This is the inner wall of a washdown conveyor's 90° bend. Datum: the curve's centre and the deck plane.

- Twelve 20 mm cross bars end on its face at radius 652.7. Six lie 25 below deck, at 17.25, 35.75, 54.25 and 72.75° and 50 into each straight lead. Six lie 148 below, at 1.5, 17.25, 42.5, 47.5, 72.75 and 88.5°.
- The neighbouring sections begin 105 past each end of the arc. Joining plates take M8 bolts 24 before the joint, 25 and 165 below deck.
- A leg takes two M8 bolts at 45°, 25 and 60 below.
- Roller shafts, 20 in diameter with 14 necks, sit 50 into each lead, 155 below, and come out by hand.
- A guide rail rests 15 above deck at the upper bars.
- The belt pulls inward with up to 700 N in all.
- Hosed daily; water must get out sideways. 60 a year.

One sheet of 2.7 mm stainless 304 does the whole wall, so no seam falls within the bend. It is laser-cut flat, about 1,232 mm long, brushed on its edges and rolled between two straight leads.

The bars are permanent, so each gets an 8 mm hole for a plug weld from outside, with no bolt head to clean round. The sheet stops at deck height, and only six tabs, 30 mm wide, rise 15 mm to carry the rail. It ends 185 mm below deck, which leaves 15.5 mm under the lowest bolt holes.

Each roller shaft passes through a 23 mm hole and drops 16 mm into a 14.4 mm seat, which holds its neck without a fastener. Four groups of four slots, 150 x 11 mm, let water out between the upper bars. The ends stop 0.5 mm short of the joints, so that the sections can be drawn up without fouling.

CAD program (CadQuery, mm):

```python
"""Curve side inner."""

import math
import cadquery as cq

CURVE_R = 825  # belt centre line; its inner edge is at 2.2 belt widths
CURVE_ANGLE = 90
CURVE_LEAD = 105  # straight at each end of the curve section
HALF_W = 175  # centre line to the outer face of a side
SEAM = 0.5  # each section ends this far short of a joint
BELT_T = 13
SHEET_T = 2.7
EDGE_BREAK = 0.3  # brushed onto the cut edges of the sides, legs and braces that are too long to tumble
SIDE_DEPTH = 185
PORT_LEN, PORT_H, PORT_PITCH, PORT_COUNT, PORT_Z = 150, 11, 17.5, 4, -45  # one group of wash slots
CURVE_PORTS = [CURVE_ANGLE / 2 + a for a in (-38, -18.5, 18.5, 38)]
KEYHOLE_D = 23
KEYHOLE_SEAT_D = 14.4
KEYHOLE_RISE = 16
TAB_R = 4
SPACER_ZS = (-25, -60)
CURVE_SPACERS = [CURVE_ANGLE / 2 + k * 18.5 for k in (-1.5, -0.5, 0.5, 1.5)]
RETURN_ARC, RETURN_OVERHANG = 44, 1.5  # degrees of each half of a return track, and past its end spacers
LOW_SPACERS = sorted(b for a in (RETURN_OVERHANG, CURVE_SPACERS[0], RETURN_ARC - RETURN_OVERHANG) for b in (a, CURVE_ANGLE - a))  # the middle two are behind the legs
LEAD_X = 50  # spacer, tab and return roller in each lead of the curve
NECK_D = 14  # grooves that seat the wear strips and the return shafts
PLUG_WELD_D = 8  # the curve's spacers are welded through the sides; the welds that fill these holes are left out
BELT_ROOM = BELT_T + 2
ROLLER_D = 64
ROLLER_Z = -155
RETURN_Z = ROLLER_Z + ROLLER_D / 2
LOW_SPACER_Z = RETURN_Z + SPACER_ZS[0]  # carry and return tracks have the same section
KEYHOLE_Z = ROLLER_Z + (KEYHOLE_SEAT_D - NECK_D) / 2
CURVE_TAB_W = 30
SPLICE_PITCH = 48
SPLICE_ZS = (SPACER_ZS[0], -165)
M8_HOLE = 9
SIDE_R = CURVE_R - HALF_W + SHEET_T / 2  # middle of the sheet
TOOL_L = 20  # cutters reach half of this to each side of the sheet's middle

LEAD_STATIONS = [(0, -LEAD_X), (CURVE_ANGLE, LEAD_X)]
UPPER_STATIONS = [LEAD_STATIONS[0], *((a, 0) for a in CURVE_SPACERS), LEAD_STATIONS[1]]
LOWER_STATIONS = [(a, 0) for a in LOW_SPACERS]


def radial(angle, run=0):
    """The side view at a station, just outside the sheet; its x points along the carry run and its normal to the curve's centre."""
    a = math.radians(angle)
    along = cq.Vector(math.cos(a), -math.sin(a), 0)
    out = cq.Vector(math.sin(a), math.cos(a), 0)
    return cq.Workplane(cq.Plane(along * run + out * (SIDE_R + TOOL_L / 2), along, out * -1))


def keyhole(station):
    seat_r, head_r = KEYHOLE_SEAT_D / 2, KEYHOLE_D / 2
    neck = KEYHOLE_RISE - math.sqrt(head_r**2 - seat_r**2)
    return (
        radial(*station)
        .center(0, KEYHOLE_Z)
        .moveTo(-seat_r, neck)
        .lineTo(-seat_r, 0)
        .threePointArc((0, -seat_r), (seat_r, 0))
        .lineTo(seat_r, neck)
        .threePointArc((0, KEYHOLE_RISE + head_r), (-seat_r, neck))
        .close()
        .extrude(TOOL_L)
    )


def holes(station, zs, diameter):
    return radial(*station).pushPoints([(0, z) for z in zs]).circle(diameter / 2).extrude(TOOL_L)


# the sheet up to the deck, and the tabs that carry the rail
outline = cq.Workplane("XY", origin=(0, 0, -SIDE_DEPTH)).box(4 * CURVE_R, 4 * CURVE_R, 2 * SIDE_DEPTH)
tab = cq.Sketch().rect(CURVE_TAB_W, 2 * BELT_ROOM).vertices().fillet(TAB_R)
for station in UPPER_STATIONS:
    outline = outline.union(radial(*station).placeSketch(tab).extrude(TOOL_L))

lead = CURVE_LEAD - SEAM
inner, outer = SIDE_R - SHEET_T / 2, SIDE_R + SHEET_T / 2
mid = math.sqrt(0.5)
sheet = (
    cq.Workplane("XY", origin=(0, 0, -SIDE_DEPTH))
    .moveTo(-lead, inner)
    .lineTo(0, inner)
    .threePointArc((inner * mid, inner * mid), (inner, 0))
    .lineTo(inner, -lead)
    .lineTo(outer, -lead)
    .lineTo(outer, 0)
    .threePointArc((outer * mid, outer * mid), (0, outer))
    .lineTo(-lead, outer)
    .close()
    .extrude(SIDE_DEPTH + BELT_ROOM)
    .intersect(outline)
)

half = math.degrees((PORT_LEN - PORT_H) / 2 / SIDE_R)  # the wash slots are rolled with the sheet
port_zs = [PORT_Z + (i - (PORT_COUNT - 1) / 2) * PORT_PITCH for i in range(PORT_COUNT)]
ports = (
    cq.Workplane("XZ")
    .pushPoints([(SIDE_R, z) for z in port_zs])
    .rect(2 * SHEET_T, PORT_H)
    .revolve(2 * half, (0, 0, 0), (0, 1, 0))
)
for angle in CURVE_PORTS:
    sheet = sheet.cut(ports.rotate((0, 0, 0), (0, 0, 1), 90 - angle - half), clean=False)
for angle in CURVE_PORTS:
    for end in (angle - half, angle + half):
        sheet = sheet.cut(holes((end, 0), port_zs, PORT_H), clean=False)

for station in LEAD_STATIONS:
    sheet = sheet.cut(keyhole(station), clean=False)

for stations, z in ((UPPER_STATIONS, SPACER_ZS[0]), (LOWER_STATIONS, LOW_SPACER_Z)):
    for station in stations:
        sheet = sheet.cut(holes(station, [z], PLUG_WELD_D), clean=False)

splice = CURVE_LEAD - SPLICE_PITCH / 2
bolts = []  # middles of the bolt holes
for station, zs in (
    ((0, -splice), SPLICE_ZS),
    ((CURVE_ANGLE, splice), SPLICE_ZS),
    ((CURVE_ANGLE / 2, 0), SPACER_ZS),
):
    sheet = sheet.cut(holes(station, zs, M8_HOLE), clean=False)
    bolts += [radial(*station).plane.toWorldCoords((0, z, TOOL_L / 2)) for z in zs]


def is_cut_edge(edge):
    """A cut edge on a face of the sheet, less those of the holes that bolts cover."""
    c = edge.Center()
    across = edge.Length() < 2 * SHEET_T  # through the thickness
    bend = min(abs(c.x), abs(c.y)) < 0.01  # where the curve runs into a lead
    covered = any((c - bolt).Length < M8_HOLE for bolt in bolts)
    return not (across or bend or covered)


result = sheet.edges().filter(is_cut_edge).chamfer(EDGE_BREAK)
```
